Three concentric shafts run through a robot's forearm to its wrist. This is the middle one. Positions are in mm from its front end.

- Gear hub, pressed on at 0 to 13, with an M4 set screw at 5. Oil in front of it must not creep into the tube.
- Ball bearing, 20 bore, at 13 to 20, which locates the tube; shaft seal at 23 to 28.
- Needle bearings of the outer tube run directly on this one, 20 across, at 87 to 103 and 566.5 to 582.5.
- Belt pulley at 585.5 to 598.5, with a 20 bore and a driving flat 0.8 deep.
- Inside, it carries a 10 mm steel shaft turning at up to 5,490 rpm, in two drawn needle cups, 14 outside and 14 long.
- Torque to 3 N m, speed to 6,100 rpm.
- One per robot, 100 robots a year.

Needles and a seal run on the outside, so I start from ground, hardened hollow shaft, 20 × 12 mm, and machine only the ends and bores. It is 601.5 mm long.

The inner shaft's whirl decides where the cups go. At the tube's ends they would leave a span of 587 mm, and a 10 mm shaft would whirl at about 3,500 rpm. Seated 86 to 100 mm deep, they leave about 415 mm and at least 7,000 rpm, above the 5,490 needed. Each cup is pressed into a 13.98 mm seat against a shoulder. The bore in front is opened to 14.5 mm, so the cup slides freely until it reaches its seat.

The front flat is only 5 mm long, under the set screw. The hub grips the full round on both sides of it, which closes the path for oil. The rear flat drives the pulley and runs out at the end. Two snap ring grooves hold bearing and pulley.

The model, in FreeCAD:

```python
"""A5 drive tube. z runs from the wrist centre toward the elbow, and the tube's front end is at z = 184."""

import FreeCAD as App
import Part
from FreeCAD import Vector

FOREARM_LENGTH = 670  # A3 to the wrist centre
LEAD_IN = 0.4  # chamfer on turned edges and on the mouths of seats
PRESS = 0.02  # taken off the bore where a needle cup is pressed in


def half_section(points):
    """The face to revolve about z, through (diameter, z)."""
    corners = [Vector(d / 2, 0, z) for d, z in points]
    return Part.Face(Part.makePolygon(corners + corners[:1]))


def band(outer, inner, z0, z1):
    """A plain ring."""
    ring = Part.makeCylinder(outer / 2, z1 - z0, Vector(0, 0, z0))
    return ring.cut(Part.makeCylinder(inner / 2, z1 - z0, Vector(0, 0, z0)))


BEARINGS = {"6804": (20, 32, 7)}  # bore, outside, width
FLAT_DEPTH = 0.8
WRIST_MOTOR_X = {"A5": 153}
CROSS_AXIS = 155  # the apex of the two nested mitre pairs
LARGE_MITRE_BACK = 30
DRIVER_BACK = 42
DRIVER_SEAT = 29
HUB_COLLAR = (32, 8)
PULLEY_FACE = 11
PULLEY_FLANGE = 2
MIDDLE_TUBE = (20, 12)
INNER_CUP = (10, 14, 14)
INNER_CUP_DEPTH, CUP_RELIEF = 100, 0.5
BELT_AHEAD = 46
NECK_SEAT = CROSS_AXIS + DRIVER_BACK
NECK_SHOULDER = NECK_SEAT + BEARINGS["6804"][2]
PULLEY_BACK = FOREARM_LENGTH + WRIST_MOTOR_X["A5"] - BELT_AHEAD + PULLEY_FACE / 2
A5_SHAFT_SPAN = (CROSS_AXIS + DRIVER_SEAT, PULLEY_BACK + 3)
INNER_CUPS_AT = (A5_SHAFT_SPAN[0] + INNER_CUP_DEPTH - INNER_CUP[2], A5_SHAFT_SPAN[1] - INNER_CUP_DEPTH)
SNAP_ROOT, SNAP_THICKNESS = 19.2, 1.2
A5_SNAPS = [(SNAP_ROOT, z, z + SNAP_THICKNESS + 0.1) for z in (NECK_SHOULDER, PULLEY_BACK)]


def flat(diameter, z0, z1):
    """The driving flat on a shaft's +x side."""
    corner = Vector(diameter / 2 - FLAT_DEPTH, -diameter / 2, z0)
    return Part.makeBox(FLAT_DEPTH + 0.2, diameter, z1 - z0, corner)


def drive_tube(tube, span, cup, cups_at, grooves, front_flat, rear_flat):
    """Two cup seats, each relieved up to the tube's mouth. The front flat lies between two places; the rear one runs out at the end."""
    (outside, bore), (start, end), (_, shell, width), (front, rear) = tube, span, cup, cups_at
    seat = shell - PRESS
    relief = shell + CUP_RELIEF
    outer = [
        (outside - 2 * LEAD_IN, start),
        (outside, start + LEAD_IN),
        (outside, end - LEAD_IN),
        (outside - 2 * LEAD_IN, end),
    ]
    inner = [
        (relief + 2 * LEAD_IN, start),
        (relief, start + LEAD_IN),
        (relief, front),
        (seat, front),
        (seat, front + width),
        (bore + 2 * LEAD_IN, front + width),
        (bore, front + width + LEAD_IN),
        (bore, rear - LEAD_IN),
        (bore + 2 * LEAD_IN, rear),
        (seat, rear),
        (seat, rear + width),
        (relief, rear + width),
        (relief, end - LEAD_IN),
        (relief + 2 * LEAD_IN, end),
    ]
    piece = half_section(outer + inner[::-1]).revolve(Vector(0, 0, 0), Vector(0, 0, 1), 360)
    for root, z0, z1 in grooves:
        piece = piece.cut(band(2 * root, root, z0, z1))
    piece = piece.cut(flat(outside, *front_flat))
    return piece.cut(flat(outside, rear_flat, end + 1))


HUB_SCREW_AT = LARGE_MITRE_BACK + HUB_COLLAR[1] / 2
HUB_FLAT = 5
HUB_FLAT_SPAN = [CROSS_AXIS + HUB_SCREW_AT + side * HUB_FLAT / 2 for side in (-1, 1)]

result = drive_tube(MIDDLE_TUBE, A5_SHAFT_SPAN, INNER_CUP, INNER_CUPS_AT, A5_SNAPS, HUB_FLAT_SPAN, PULLEY_BACK - PULLEY_FACE - PULLEY_FLANGE)
Part.show(result)
```
